- Closes the pump bay of a laboratory instrument and shows whether the pumps turn or leak; 150 a year.
- Datum: hinge line, at the left side of the opening. x right, z up, mm.
- The opening is 230.6 wide. A cover's edge hangs 93 above the hinge line; the bench is 14 below it.
- The closed front face lies 7 ahead of the hinge line, flush with the panel beside it.
- Two blocks behind the door, one at each end, hold 3 mm hinge pins.
- It opens forwards by 88°, over the bench.
- A magnet behind the door at x 220, z 83 holds with 5 N. The pull is at x 215, z 36, so opening takes about 12 N there.
- Leaks must run out under it. Splashes are mostly water.

The pumps must be seen, so the door is 3 mm smoked acrylic, laser-cut to a plain rectangle of 229.8 x 97.5 mm. That leaves 0.4 mm at each side and 1 mm under the cover's edge.

Nothing is drilled in the sheet. Blocks, pull and magnet are cemented to it, because a hole near the edge of acrylic is where a crack starts when someone tugs at one corner.

The lower edge hangs 5.5 mm below the hinge line, which keeps it 8.5 mm above the bench. A leak runs out beneath it and shows. When the door is opened, its front face comes down about 7 mm below the hinge line and still clears the bench, on which the pull comes to rest.

Alcohol can craze acrylic, so the door should be wiped with water.

The model, in build123d:

```python
"""Door. Its origin lies on the hinge line, 27 to the right of the opening's left side."""

from build123d import *

SKIN = 1.2
FOOT_H = 8
DECK_R = 206
DECK_Z, DECK_EDGE = 121, 14
FRONT = -204
PANEL_R = -27
WALL_X = DECK_R - SKIN
DOOR_T = 3
DOOR_GAP = 0.4
DOOR_PIVOT = (-197, 14)
DOOR_X = (PANEL_R + DOOR_GAP, WALL_X - SKIN - DOOR_GAP)


def block(x0, x1, y0, y1, z0, z1, mode=Mode.ADD):
    with Locations((x0, y0, z0)):
        Box(x1 - x0, y1 - y0, z1 - z0, align=Align.MIN, mode=mode)


with BuildPart() as part:
    block(*DOOR_X, FRONT - DOOR_PIVOT[0], FRONT + DOOR_T - DOOR_PIVOT[0], FOOT_H + 0.5 - DOOR_PIVOT[1], DECK_Z - DECK_EDGE - 1 - DOOR_PIVOT[1])

result = part.part
```
